- End of a robot's forearm: it holds the bearing and the gears of the wrist's bending axis.
- Datum: wrist centre. x runs forward, y along the bending axis, z up.
- Forearm joint: a plane at x = −110 mm, on the side of positive y.
- Two motors, 50 mm square with 40 mm pilots, sit on that plane at y 114.5, z 26 and y 117, z −26.
- Ahead of each motor a pinion runs in two taper roller bearings of 40 mm outside diameter, up to 57 mm from the plane.
- Crossed roller bearing 50 x 80 x 13 at y 83 to 96.
- Two ring gears, 84 mm across, turn between y 97 and 134.
- Peak torque 110 Nm. Oil inside, spatter outside.
- Annual quantity 1,500.

This housing rides at the end of the arm, so it is A356. It is sand cast with one cored bore and milled from three sides.

The gears' positions depend on how the bores lie to each other. Each motor's pilot and both of its pinion bearings share one 40 mm bore, 58 mm deep, cut in one pass from the joint plane. That leaves 1 mm for the shim that sets the pinion. A 22 mm hole leads on into the gear room.

The drum is 116 mm across. From one end it is bored 80 mm for the crossed roller bearing, which leaves 18 mm of wall. From the other end it is bored 92 mm, so that the 84 mm ring gears go in from there; a cap closes it, and 12 mm of wall remain for the cap's screws. Two 6 mm pin holes, 60 mm apart, place the housing on the forearm.

The part in build123d (millimetres):

```python
"""Wrist housing."""

import math
from functools import cache
from typing import NamedTuple
from build123d import *

FOREARM_LENGTH = 938
STOCK = 3  # on cast faces that are machined
LEAD = 0.5  # lead-in chamfer of seats and shafts
NIP = 0.3  # a ring that clamps a bearing stands this far off the face that it is screwed to
SHIM = 1  # nominal: shims are picked in steps of 0.02 when the gears are set
O_RING_GROOVE = (1.6, 2.7)
CORD_GROOVE = (1.5, 3)  # milled; only the width counts here: RING5_GROOVE has its own depth, which squeezes its 2 mm O-ring by a fifth
RING_LEAD = (1, 30)
PITCH = {3: 0.5, 4: 0.7, 5: 0.8, 6: 1, 8: 1.25, 10: 1.5, 12: 1.75, 16: 2}
CLEARANCE = {3: 3.4, 4: 4.5, 5: 5.5, 6: 6.6, 8: 9, 10: 11, 12: 13.5, 16: 18.5}
COUNTERBORE = {3: 6.5, 4: 8, 5: 10, 6: 11, 8: 15, 10: 18, 12: 20, 16: 34}
PLUGS = {16: (1.5, 21, 24, 10.5), 10: (1, 14, 16, 6.5)}  # oil plugs DIN 908, by thread: pitch, collar, spot face, length in the hole
DRILL_POINT = 140
REACH = 155  # a seat or a flat is clear this far above its level
CENTRE = (0, 0)


def ring(radius, count, first=0, about=CENTRE, step=None):
    """Spots on a circle."""
    angles = [math.radians(first + k * (step or 360 / count)) for k in range(count)]
    return tuple((about[0] + radius * math.cos(a), about[1] + radius * math.sin(a)) for a in angles)


def polar(radius, angle, about=CENTRE):
    return ring(radius, 1, angle, about)[0]


def grid(us, vs):
    return tuple((u, v) for u in us for v in vs)


def sign(side):
    return 1 if side[0] == "+" else -1


def opposite(side):
    return "+-"[side[0] == "+"] + side[1]


def point(axis, spot, level):
    u, v = spot
    return {"X": (level, u, v), "Y": (u, level, v), "Z": (u, v, level)}[axis[-1]]


def plane(axis, level):
    return {"X": Plane.YZ.offset(level), "Y": Plane.XZ.offset(-level), "Z": Plane.XY.offset(level)}[axis[-1]]


def facing(side, spot, level):
    """The place of a part whose own z points to that side."""
    return Plane(point(side, spot, level), x_dir=point(side, (1, 0), 0), z_dir=point(side, CENTRE, sign(side))).location


class Seat(NamedTuple):
    """Round faces, bores and counterbores, cut down to a level. mouth: the level of a fit's lead-in; steep: an O-ring goes in."""
    side: str
    spots: tuple
    d: float
    level: float
    mouth: float = None
    steep: bool = False

    @property
    def lead(self):
        """Width and depth of the lead-in."""
        return (RING_LEAD[0], RING_LEAD[0] / math.tan(math.radians(RING_LEAD[1]))) if self.steep else (LEAD, LEAD)


class Mouth(Seat):
    """Only the lead-in of a bore that is cut from its other end."""


class BackFace(Seat):
    """A round face that looks away from the spindle, cut through the bore in its middle."""


class Flat(NamedTuple):
    """A milled face or opening: u0, u1, v0, v1 with round corners."""
    side: str
    box: tuple
    level: float
    r: float = 12


class Groove(Flat):
    """A groove, as for a sealing cord: box and r are its middle line, level its floor."""


class Slot(NamedTuple):
    """A keyway or notch between two spots, milled from a level with a cutter of its width."""
    side: str
    spots: tuple
    level: float
    d: float
    depth: float


class Holes(NamedTuple):
    """Drilled from a level; with a pitch they are tapped to their depth."""
    side: str
    spots: tuple
    level: float
    d: float
    depth: float
    pitch: float = 0
    reamed: bool = False
    tip: float = DRILL_POINT


class Screws(NamedTuple):
    """A pattern of socket cap screws whose heads bear at a level, and the holes that it needs."""
    side: str
    spots: tuple
    level: float
    d: int
    length: int

    def places(self):
        return [facing(self.side, spot, self.level) for spot in self.spots]

    def tapped(self, face):
        return Holes(self.side, self.spots, face, self.d, self.length - abs(face - self.level) + 2 * PITCH[self.d], PITCH[self.d])

    def clear(self, far):
        return Holes(self.side, self.spots, self.level, CLEARANCE[self.d], abs(far - self.level) + 1)

    def clear_from(self, far):
        return self.clear(far)._replace(side=opposite(self.side), level=far)

    def sunk(self, d=None):
        return Seat(self.side, self.spots, d or COUNTERBORE[self.d], self.level)

    def about(self, centre):
        return self._replace(spots=tuple((u + centre[0], v + centre[1]) for u, v in self.spots))


def oil_port(side, spots, level, wall, d=16):
    pitch, _, face, _ = PLUGS[d]
    return [Seat(side, spots, face, level), Holes(side, spots, level, d, wall + 4, pitch)]


def dowel_holes(side, spots, level, d=6):
    """For half of a 6 x 20, 5 x 16 or 4 x 12 dowel."""
    return Holes(side, spots, level, d, 2 * d - 1, reamed=True)


def oblong(u0, u1, v0, v1, r):
    """An outline is a belt round circles (u, v, r), anticlockwise; a negative radius is a hollow."""
    return tuple(dict.fromkeys(((u0 + r, v0 + r, r), (u1 - r, v0 + r, r), (u1 - r, v1 - r, r), (u0 + r, v1 - r, r))))


class Motor(NamedTuple):
    square: float
    length: float
    flange: float
    pilot: float
    circle: float
    screw: int
    shaft: float
    shaft_length: float
    end_thread: int = 0

    def screws(self, side, about, face, length):
        return Screws(side, ring(self.circle / 2, 4, 45, about), face + sign(side) * self.flange, self.screw, length)


WRIST_MOTOR = Motor(50, 140, 6, 40, 58, 4, 8, 24)
MOTOR_PILOT = 7
BEAM_END = 828
BEAM_INNER = 50
OUTER_NOSE_SCREWS = Screws("-X", grid((151,), (-56, 56)), BEAM_END - 20, 6, 30)
INNER_NOSE_SCREWS = Screws("+X", grid((61,), (-44, -15, 15, 44)), BEAM_END + 14, 6, 25)
NOSE_DOWELS = grid((73,), (-30, 30))  # a round dowel and a diamond pin


def at_wrist(screws):
    return screws._replace(level=screws.level - FOREARM_LENGTH)


WRIST_REAR = BEAM_END - FOREARM_LENGTH
DRUM5_R, DRUM5 = 58, (81, 152)
BEARING5 = (83, 96)
TILT_FACE = 70
HYPOID_OFFSET = 26
HYPOID_PINION = 6
RING5_FACE, RING6_FACE = 108, 123.5
MOTOR5_AT = (RING5_FACE + HYPOID_PINION + 0.5, HYPOID_OFFSET)
MOTOR6_AT = (RING6_FACE - HYPOID_PINION - 0.5, -HYPOID_OFFSET)
WRIST_MOTOR_SCREWS = [WRIST_MOTOR.screws("-X", at, WRIST_REAR, 16) for at in (MOTOR5_AT, MOTOR6_AT)]
PINION_BEARINGS = (MOTOR_PILOT + 2, 57)  # backs of the cups, ahead of the motor's flange: the front shim sets the pinion, the rear one the preload
WRIST_PLUG = ((-72, 14), 139)
RING5_SCREWS = Screws("-Y", ring(50, 8, 22.5), TILT_FACE + 5.5, 4, 16)
COVER_RING = 86.8  # bore of the O-ring between the drum and the ring that clamps the crossed roller bearing
RING5_GROOVE = Groove("-Y", (-COVER_RING / 2 - 1, COVER_RING / 2 + 1) * 2, DRUM5[0] + O_RING_GROOVE[0] - NIP, COVER_RING / 2 + 1)
CAP_SCREWS = Screws("+Y", ring(51.5, 6, 30), DRUM5[1] + 2, 4, 10)
GUARD_FACE = BEAM_INNER + 1  # of the block that keeps the torch cable off the wrist's flange
WRIST_GUARD_SCREWS = Screws("-Y", grid((WRIST_REAR + 8,), (-29, 29)), GUARD_FACE - 8, 5, 20)


def tangents(circles):
    """The straight runs of a belt round circles."""
    runs = []
    for (u0, v0, r0), (u1, v1, r1) in zip(circles, circles[1:] + circles[:1]):
        normal = math.atan2(v1 - v0, u1 - u0) - math.acos((r0 - r1) / math.hypot(u1 - u0, v1 - v0))
        runs.append(((u0 + r0 * math.cos(normal), v0 + r0 * math.sin(normal)), (u1 + r1 * math.cos(normal), v1 + r1 * math.sin(normal)), normal))
    return runs


def belt(axis, level, circles, inset=0):
    circles = [(u, v, r - inset) for u, v, r in circles]
    with BuildSketch(plane(axis, level)) as outline:
        if len(circles) == 1:
            with Locations(circles[0][:2]):
                Circle(circles[0][2])
        else:
            runs = tangents(circles)
            with BuildLine():
                for (u, v, r), before, after in zip(circles, runs[-1:] + runs, runs):
                    sweep = (after[2] - before[2]) % math.tau - (math.tau if r < 0 else 0)
                    ThreePointArc(before[1], polar(r, math.degrees(before[2] + sweep / 2), (u, v)), after[0])
                    Line(after[0], after[1])
            make_face()
    return outline.sketch


def drafted(axis, circles, *levels, ends=(0, 0)):
    """A solid through (level, inset) or (level, inset, other outline), with its lower and upper rim rounded."""
    with BuildPart() as body:
        loft([belt(axis, level[0], level[2] if len(level) > 2 else circles, level[1]) for level in levels], ruled=True)
        for end, radius in zip((0, -1), ends):
            if radius:
                fillet(body.faces().sort_by(getattr(Axis, axis))[end].edges(), radius)
    return body.part


def polygon(on, corners):
    """A sketch through (u, v) or (u, v, corner radius)."""
    with BuildSketch(on) as outline:
        with BuildLine():
            Polyline(*[c[:2] for c in corners], close=True)
        make_face()
        for c in corners:
            if len(c) > 2:
                fillet(outline.vertices().sort_by_distance((*c[:2], 0))[0], c[2])
    return outline.sketch


def turned(axis, profile, spot=CENTRE, mode=Mode.ADD):
    """Revolves (radius, level) about an axis through a spot."""
    along, across = Vector(point(axis, CENTRE, 1)), Vector(point(axis, (1, 0), 0))
    on = Plane(point(axis, spot, 0), x_dir=across, z_dir=across.cross(along))
    revolve(polygon(on, profile), Axis(on.origin, along), mode=mode)


def sleeve(inner, outer, start, end):
    return ((inner / 2, start), (outer / 2, start), (outer / 2, end), (inner / 2, end))


def prism(axis, circles, start, end, mode=Mode.ADD):
    extrude(belt(axis, start, circles), abs(end - start), dir=point(axis, CENTRE, end - start), mode=mode)


def bored_profile(feature):
    """What a feature takes away round each of its spots: (radius, height above its level)."""
    r = feature.d / 2
    if isinstance(feature, Seat):
        if feature.mouth is None:
            return sleeve(0, feature.d, 0, REACH)
        mouth = abs(feature.mouth - feature.level)
        if isinstance(feature, Mouth):
            return ((0, 0), (r + feature.lead[0] * (1 - mouth / feature.lead[1]), 0), (r + feature.lead[0], mouth), (0, mouth))
        return ((0, 0), (r, 0), (r, mouth - feature.lead[1]), (r + feature.lead[0], mouth), (0, mouth))
    core = r - feature.pitch / 2
    depth = feature.depth + 2 * feature.pitch
    thread = ((core, -feature.depth), (r, -feature.depth)) if feature.pitch else ()
    return ((0, -depth - core / math.tan(math.radians(feature.tip / 2))), (core, -depth), *thread, (r, 1), (0, 1))


def cutters(feature):
    """The solids that a feature takes away."""
    if isinstance(feature, BackFace):
        return cutters(Seat(opposite(feature.side), *feature[1:]))
    with BuildPart() as cutter:
        if isinstance(feature, Groove):
            for inset, mode in ((-CORD_GROOVE[1] / 2, Mode.ADD), (CORD_GROOVE[1] / 2, Mode.SUBTRACT)):
                extrude(belt(feature.side, feature.level, oblong(*feature.box, feature.r), inset), CORD_GROOVE[0] + 1, dir=point(feature.side, CENTRE, sign(feature.side)), mode=mode)
        elif isinstance(feature, Flat):
            prism(feature.side, oblong(*feature.box, feature.r), feature.level, feature.level + sign(feature.side) * REACH)
        elif isinstance(feature, Slot):
            prism(feature.side, [(*spot, feature.d / 2) for spot in feature.spots], feature.level - sign(feature.side) * feature.depth, feature.level + sign(feature.side) * STOCK)
        else:
            turned("Z", bored_profile(feature))
    return [cutter.part] if isinstance(feature, (Flat, Slot)) else [facing(feature.side, spot, feature.level) * cutter.part for spot in feature.spots]


def machine(features):
    """Takes milled faces, seats and holes out of the piece that is being built: first the faces, then the holes."""
    for kinds in ((Flat, Seat), (Holes, Slot)):
        if tools := [tool for feature in features if isinstance(feature, kinds) for tool in cutters(feature)]:
            add(tools, mode=Mode.SUBTRACT)


WRIST_PARTING, PINION_SHOULDER = 112, WRIST_REAR + PINION_BEARINGS[1] + SHIM


@cache
def wrist_housing_blank():
    side = ((0, 0, DRUM5_R), (WRIST_REAR + 12, 50, 6), (WRIST_REAR + 12, -50, 6))
    with BuildPart() as blank:
        add(drafted("Y", side, (DRUM5[0] + 1, 1.8), (WRIST_PARTING, 1), (DRUM5[1] - 8, 2), ends=(0, 5)))
        add(drafted("Y", ((0, 0, DRUM5_R),), (DRUM5[0] - STOCK, 0.3), (WRIST_PARTING - 6, -0.3), (WRIST_PARTING - 4, -2.5), (WRIST_PARTING, -3), (WRIST_PARTING + 4, -2.5), (WRIST_PARTING + 6, -0.3),
                    (DRUM5[1] + STOCK, 0.5)))
        add(drafted("Y", oblong(WRIST_REAR - STOCK - 2, WRIST_REAR + 17, -65, 65, 5), (BEAM_INNER - 1, 1.3), (WRIST_PARTING, 0), (160, 1), ends=(3, 3)))
        add(drafted("Y", None, (70, 0, oblong(WRIST_REAR + 8, WRIST_REAR + 20, -52, 52, 5)), (DRUM5[0] + 4, 0, oblong(WRIST_REAR + 6, WRIST_REAR + 46, -53, 53, 5))))
    return blank.part


@cache
def wrist_housing_room():
    with BuildPart() as room:
        turned("Y", ((0, DRUM5[0] - 25), (33, DRUM5[0] - 25), (33, 102), (44, 102), (44, DRUM5[1] + STOCK), (43, DRUM5[1] + 25), (0, DRUM5[1] + 25)))
    return (room.part,)


WRIST_HOUSING_CUTS = [
    Seat("-Y", (CENTRE,), 2 * DRUM5_R + 2, DRUM5[0]), Seat("-Y", (CENTRE,), 80, BEARING5[1], DRUM5[0]), Seat("-Y", (CENTRE,), 72, 102), RING5_GROOVE, RING5_SCREWS.tapped(DRUM5[0]),
    Seat("+Y", (CENTRE,), 2 * DRUM5_R + 6, DRUM5[1]), Seat("+Y", (CENTRE,), 92, 100, DRUM5[1], True), CAP_SCREWS.tapped(DRUM5[1]),
    Flat("-X", (30, 180, -85, 85), WRIST_REAR), Seat("-X", (MOTOR5_AT, MOTOR6_AT), WRIST_MOTOR.pilot, PINION_SHOULDER, WRIST_REAR, True), Holes("-X", (MOTOR5_AT, MOTOR6_AT), PINION_SHOULDER, 22, 28),
    dowel_holes("-X", NOSE_DOWELS, WRIST_REAR), *oil_port("+Y", WRIST_PLUG[:1], WRIST_PLUG[1], 8, 10),
    *[screws.tapped(WRIST_REAR) for screws in WRIST_MOTOR_SCREWS], at_wrist(OUTER_NOSE_SCREWS).tapped(WRIST_REAR), at_wrist(INNER_NOSE_SCREWS).clear_from(WRIST_REAR),
    Flat("-Y", (WRIST_REAR + 14, WRIST_REAR + 44, -78, 78), 68), Flat("-Y", (WRIST_REAR - 15, WRIST_REAR + 28, -78, 78), GUARD_FACE), WRIST_GUARD_SCREWS.tapped(GUARD_FACE)]
blank = wrist_housing_blank()
room = wrist_housing_room()
cuts = WRIST_HOUSING_CUTS

with BuildPart() as piece:
    add(blank)
    for core in room:
        add(core, mode=Mode.SUBTRACT)
    machine(cuts)

result = piece.part
```
